Needed: the middle body of a servo motor, which holds the stator, sheds its heat and joins two end shields. Distances count from its front end.

1. Length between the shields' faces: 121.1 mm.
2. The front shield's spigot, 77.95 mm, enters by 7.1 mm. The rear one, 79.95 mm, enters by 5.5 mm. Both must be concentric with the stator.
3. Stator: steel, 80.1 mm across, from 23.6 to 99.5 mm. It must stay gripped up to 100 °C against 11.1 N m. Its back has grooves 3.1 mm wide and 1.2 mm deep, one of which faces the middle of a side and sets its angle.
4. About 110 W leaves through the surface.
5. Four M4 tie screws run the whole length at 45.8 mm radius, 15° from the diagonals.
6. M6 mounting screws, with 10 mm heads, stand on the diagonals at 50 mm radius, with their heads beside the front end, and go in from behind.
7. Outline within 100 mm square; 10,000 a year.

The section is the same from end to end, so I extrude it in 6063-T6, which conducts heat well and needs no draft. The tie-screw passages come as 5.5 mm hollows in the section and leave 0.75 mm round each screw, with no deep drilling.

The outline is a cross, 88 mm over the lobes. Its corners are drawn in with a 10 mm radius, which keeps 7 mm from each mounting screw's axis to the wall. The wall over the stator is 4 mm at the lobes' middles and 3 mm in the corners.

Both bores, 78 and 80 mm, are cut in one clamping, and the step between them stops the stator. The 80.1 mm stator is shrunk in. At 100 °C the grip falls by 11e-6 × 80 × 80 = 0.07 mm, so 0.03 mm remains. A 3 mm hole through one side, 28.1 mm from the front, takes a spring pin that enters the stator's groove.

The surface alone does not shed the 110 W. It measures about 0.33 × 0.121 = 0.04 m², and at 100 °C in still air at 40 °C it gives off about 15 W/m²K × 0.04 × 60 = 36 W. Fins don't close the gap: within the 100 mm square each side has room for about seven, 6 mm high, with gaps that still air can pass. They would double the surface and shed 72 W at best.

The sides therefore get no fins, and the other 74 W goes through the front end and the front shield into the machine. From the stator's middle, 62 mm from the front, it crosses 1600 mm² of wall and loses 74 × 0.062 / (200 × 0.0016) = 14 °C. I allow 15 °C more for the front shield and its two bare joints. So I ask the machine's designer for a metal face that takes 74 W and stays at or below 70 °C at the motor. A painted aluminium plate 400 mm square and 15 mm thick, with air on both sides, is enough: at 65 °C on average it gives off 10 W/m²K × 0.32 × 25 = 80 W. On a face that takes less, the motor must run at a lower load.

The model, in build123d:

```python
"""Housing. z runs from front to rear, and the front end lies at z = 9.9: take 9.9 off a z to count from that end."""

from math import cos, radians, sin
from build123d import *

FLANGE_T = 9.9
TIE_R = 45.8
TIE_ANGLE = 60
FRONT_SPIGOT_D = 78
LEAD_IN = 0.5
BODY, LOBE, LOBE_R, BOLT_WAY_R = 88, 55, 2, 10
HOUSING_END_Z = 131
TIE_PORT = 5.5  # the extruded hollows leave 0.75 round each tie bolt
LOCK_PIN_D, LOCK_PIN_L, LOCK_PIN_Z = 3, 5, 38  # keys the stator
FLUTE_Y, FLUTE_W, FLUTE_DEPTH = 15.5, 7, 1.2  # two flutes in each side
STATOR_D = 80
STACK_Z = 33.5


def polar(r, angle, centre=(0, 0)):
    return centre[0] + r * cos(radians(angle)), centre[1] + r * sin(radians(angle))


def at_z(z):
    return Plane.XY.offset(z)


def mirrored(half):
    """A whole outline from its right half, top to bottom."""
    return half + [(-x, *rest) for x, *rest in reversed(half)]


TIES = [polar(TIE_R, TIE_ANGLE + 90 * k) for k in range(4)]


def outline(corners, plane=Plane.XY):
    """A face through corners (u, v) or (u, v, radius)."""
    clockwise = sum(a[0] * b[1] - a[1] * b[0] for a, b in zip(corners, corners[1:] + corners[:1])) < 0
    corners = corners[::-1] if clockwise else corners
    with BuildSketch(plane) as face:
        Polygon(*[c[:2] for c in corners], align=None)
        for u, v, r in (c for c in corners if len(c) > 2):
            fillet(face.vertices().sort_by_distance((u, v))[0], r)
    return face.sketch


def section(corners):
    """The half section (radius, z) of a round piece."""
    return outline(corners, Plane.XZ)


def cross_corners():
    """The body's outline: four lobes, with room for the mounting bolts between them."""
    a, b = BODY / 2, LOBE / 2
    return mirrored([(b, a, LOBE_R), (b, b, BOLT_WAY_R), (a, b, LOBE_R), (a, -b, LOBE_R), (b, -b, BOLT_WAY_R), (b, -a, LOBE_R)])


def housing_corners():
    """The extrusion's outline: the cross, fluted on both sides."""
    a, w, d = BODY / 2, FLUTE_W / 2, FLUTE_DEPTH
    flutes = [corner for y in (FLUTE_Y, -FLUTE_Y) for corner in ((a, y + w, 1), (a - d, y + w - d, 1), (a - d, y - w + d, 1), (a, y - w, 1))]
    cross = cross_corners()
    return mirrored(cross[:3] + flutes + cross[3:6])


front, main, c = FRONT_SPIGOT_D / 2, STATOR_D / 2, LEAD_IN
with BuildPart() as housing:
    extrude(outline(housing_corners(), at_z(FLANGE_T)), HOUSING_END_Z - FLANGE_T)
    with Locations(*TIES):
        Hole(TIE_PORT / 2)
    with Locations(Plane((BODY / 2, 0, LOCK_PIN_Z), z_dir=(1, 0, 0))):
        Hole(LOCK_PIN_D / 2, LOCK_PIN_L)
    # the stator comes in from the rear and stops on the step
    revolve(section([(0, FLANGE_T), (front + c, FLANGE_T), (front, FLANGE_T + c), (front, STACK_Z), (main, STACK_Z),
                     (main, HOUSING_END_Z - 2 * c), (main + c, HOUSING_END_Z), (0, HOUSING_END_Z)]), Axis.Z, mode=Mode.SUBTRACT)

result = housing.part
```
